- Job: upper front deck of a robot car, holding a pan servo and four sensor boards.
- Datum: car's centreline above the caster; x across, y rearward, mm.
- Stands on four M3 pillars at (±44.5, 30) and (±44.5, 44).
- Servo: case 12.2 wide, y 16.4 to 39.2, dropped in from above. Its ears, 32.3 long overall, rest on the deck. Its lead leaves the front end of the case, below the deck.
- A clamp over the ears, 20 wide and 51 long, takes M3 screws at (0, 6.8) and (0, 48.8).
- Sensor boards, 14 wide, y 12 to 44: one M3 screw each at (±18, 36) and (±33, 36).
- Room: nothing ahead of y -5, where the bumper must lead, or behind y 55, just ahead of the controller's plugs.
- Load: the 5.4 N car, centre of mass at y 87, may be lifted by the head on the servo.
- Indoor classroom use; 1,000 a year.

The servo and boards need only holes and a window in a flat plate, so this is 3 mm acrylic, laser-cut.

The main outline is 99 mm wide, from y 14 to 49, which takes in the pillars. The clamp's front screw lies ahead of that edge and the rear one almost on it. A 20 mm wide tongue at each end therefore carries the deck out to y 2.3 and 53.3, leaving 2.8 mm of sheet beyond each hole.

The window is 12.7 x 23.3 mm, 0.25 mm clear of the servo's case all round, so 4.5 mm of each ear rests on the deck. A small notch at its front end lets the lead through.

Lifting by the head puts 5.4 N in the middle of the 89 mm between pillars: 5.4 x 89 / 4 = 120 N·mm. Behind the window, about 10 mm of sheet is left beside the screw hole. Even if that strip takes it all, the stress is about 8 MPa. If the head holds the car level, the weight 59 mm behind the servo's middle puts about 10 N on the rear screw, and the stress is about 15 MPa.

The model, in OpenSCAD:

```openscad
// Front deck.

$fn = 96;

SHEET = 3;
M3_CUT = 3.4;
DECK_HALF = 49.5;
DECK_FRONT = 14;
DECK_BACK = 49;
DECK_CORNER = [39, 22.5];
FRONT_RADIUS = 8;
SIDE_RADIUS = 1.5;
FRONT_PILLARS = [for (side = [1, -1], y = [30, 44]) [side * 44.5, y]];
PAN_Y = 22.5;
SERVO_L = 22.8;
SERVO_W = 12.2;
SERVO_AXIS = 6.1;
SERVO_Y = PAN_Y - SERVO_AXIS + SERVO_L / 2;
SERVO_WINDOW = [SERVO_W + 0.5, SERVO_L + 0.5];
CLAMP_W = 20;
CLAMP_L = 51;
CLAMP_R = 5;
CLAMP_HOLES = 42;
CLAMP_SCREWS = [for (way = [-1, 1]) [0, SERVO_Y + way * CLAMP_HOLES / 2]];
MODULE_HOLE_Y = 24;
OBSTACLE_X = 18;
LIGHT_X = 33;
MODULE_Y = 12;
SIDES = [1, -1];
DECK_BOARD_SCREWS = [for (x = [OBSTACLE_X, LIGHT_X], side = SIDES) [side * x, MODULE_Y + MODULE_HOLE_Y]];

module rounded_rectangle(size, r) {
    offset(r = r)
        square([size[0] - 2 * r, size[1] - 2 * r], center = true);
}

module deck_outline() {
    // angle of the slanted front edges to the x axis
    slant = atan2(DECK_CORNER[1] - DECK_FRONT, DECK_HALF - DECK_CORNER[0]);
    side_x = DECK_HALF - SIDE_RADIUS;
    hull()
        for (side = SIDES) {
            translate([side * (DECK_CORNER[0] - FRONT_RADIUS * tan(slant / 2)), DECK_FRONT + FRONT_RADIUS])
                circle(r = FRONT_RADIUS);
            translate([side * side_x, DECK_CORNER[1] + SIDE_RADIUS * tan((90 - slant) / 2)])
                circle(r = SIDE_RADIUS);
            translate([side * side_x, DECK_BACK - SIDE_RADIUS])
                circle(r = SIDE_RADIUS);
        }
}

module deck() {
    linear_extrude(height = SHEET)
        difference() {
            union() {
                deck_outline();
                translate([0, SERVO_Y])
                    rounded_rectangle([CLAMP_W, CLAMP_L], CLAMP_R); // tongues under the servo's clamp
            }
            translate([0, SERVO_Y])
                rounded_rectangle(SERVO_WINDOW, 0.5);
            translate([0, PAN_Y - SERVO_AXIS])
                rounded_rectangle([5, 4.5], 1); // lets the servo's lead through
            for (p = concat(FRONT_PILLARS, DECK_BOARD_SCREWS, CLAMP_SCREWS))
                translate(p)
                    circle(d = M3_CUT);
        }
}

deck();
```
